- Keeps fingers and debris out of a thruster's propeller at the outlet of its duct.
- A finger probe of 12 mm must not pass.
- Datum: the duct's outlet face. The opening there is 145 mm, the duct's largest diameter 164 mm.
- Three bosses of 8 mm with pilot holes for 2.9 mm tapping screws stand on a 154 mm circle, 120° apart.
- The propeller's spinner turns, and ends 1 mm inside the face.
- Water passes both ways, with a thrust of up to 240 N; the guard should block little of it.
- Sea water, and knocks on deck.
- 72 a year.

Six rings and six spokes close the outlet. The rings stand 9 mm apart and are 2 mm thick, so the gaps between them are 7 mm, and 7.1 mm to the outer ring. The widest openings, between the hub, two spokes and the first ring, let 9.3 mm through. Four rings would leave gaps of 11.5 mm, and the 12 mm probe would pass: about 11 N sideways spreads the outer two by the missing 0.5 mm, and a round tip wedges that up from a push of some 6 N, less than the 10 N with which such a probe is tried. With six, 5 mm are missing. The outer two are still the softest, with up to 63 mm between spokes and some 18 N sideways for each mm of spread. A push of 10 N on the round tip, which meets them at about 45°, gives 5 N sideways and spreads them by 5 / 18 = 0.3 mm, so the probe stops.

Water should hardly notice them. Rings and spokes have elliptical sections laid along the flow, 2 x 6 mm and 4 x 12 mm. Together they cover just under three tenths of the opening; with four rings it would be about a fifth. The spokes' 12 mm depth also stiffens them against knocks from outside.

These sections would need a mould with fine slots, or long milling. Sintered PA12 gives them without a tool at 72 a year, and does not corrode.

A small hub joins the spokes. It starts 0.2 mm above the face and so clears the spinner by 1.2 mm. The outer ring is 4 mm thick and lies on the duct's rim, with three ears for the screws. The ears reach 162 mm across, inside the duct's own outline.

The part in FreeCAD (millimetres):

```python
"""Guard. z runs out of the duct, whose outlet face lies at z = 180."""

import math

import FreeCAD as App
import Part
from FreeCAD import Vector

CLEAR = {3: 3.4, 4: 4.5, 5: 5.5, 6: 6.6, 8: 9.0}
EDGE = 0.5  # height of the spokes over the duct's face
DUCT_BORE = 143
DUCT_END = 180
GUARD_T, GUARD_PCD, GUARD_RINGS, GUARD_TURNS = 4, 154, (19, 28, 37, 46, 55, 64), (90, 210, 330)  # gaps of 7, which a 12 mm probe can't wedge open
VANE = (2, 6)
GUARD_BAR = (4, 12)
Z = Vector(0, 0, 1)


def ellipse(centre, size, across):
    """An upright elliptical face; size is its width along across and its height."""
    width, height = size
    curve = Part.Ellipse(centre + Z * (height / 2), centre + across * (width / 2), centre)
    return Part.Face(Part.Wire(curve.toShape()))


def polar(r, angle):
    return r * math.cos(math.radians(angle)), r * math.sin(math.radians(angle))


def circle_of(pcd, turns, z):
    return [Vector(*polar(pcd / 2, a), z) for a in turns]


def drill(shape, seats, d, depth):
    return shape.cut([Part.makeCylinder(d / 2, depth, at, -Z) for at in seats])


GUARD_SCREWS = circle_of(GUARD_PCD, GUARD_TURNS, DUCT_END + GUARD_T)


def vane_rings(places):
    """Streamlined rings, less than a finger apart."""
    return [ellipse(at, VANE, Vector(1, 0, 0)).revolve(Vector(0, 0, 0), Z, 360) for at in places]


bore, middle = DUCT_BORE / 2 + 0.5, DUCT_END + GUARD_BAR[1] / 2 + EDGE
bar = ellipse(Vector(2, 0, middle), GUARD_BAR, Vector(0, 1, 0)).extrude(Vector(bore, 0, 0))
bars = [bar.rotated(Vector(0, 0, 0), Z, 60 * i) for i in range(6)]

base = Vector(0, 0, DUCT_END)
lugs = [Part.makeCylinder(4, GUARD_T, at) for at in circle_of(GUARD_PCD, GUARD_TURNS, DUCT_END)]
rim = Part.makeCylinder(bore + 4, GUARD_T, base).multiFuse(lugs)
rim = rim.cut(Part.makeCylinder(bore, GUARD_T, base)).removeSplitter()

hub_top = DUCT_END + GUARD_BAR[1] + 2
hub = Part.makeCylinder(10 / 2, GUARD_BAR[1] + 2 - 0.2, Vector(0, 0, DUCT_END + 0.2))
hub = hub.makeFillet(1, [e for e in hub.Edges if e.CenterOfMass.z > hub_top - 0.01])

part = rim.multiFuse([hub] + bars).removeSplitter()
part = part.multiFuse(vane_rings([Vector(r, 0, middle - 1) for r in GUARD_RINGS])).removeSplitter()
part = drill(part, GUARD_SCREWS, CLEAR[3], GUARD_T)

result = part.removeSplitter()
Part.show(result)
```
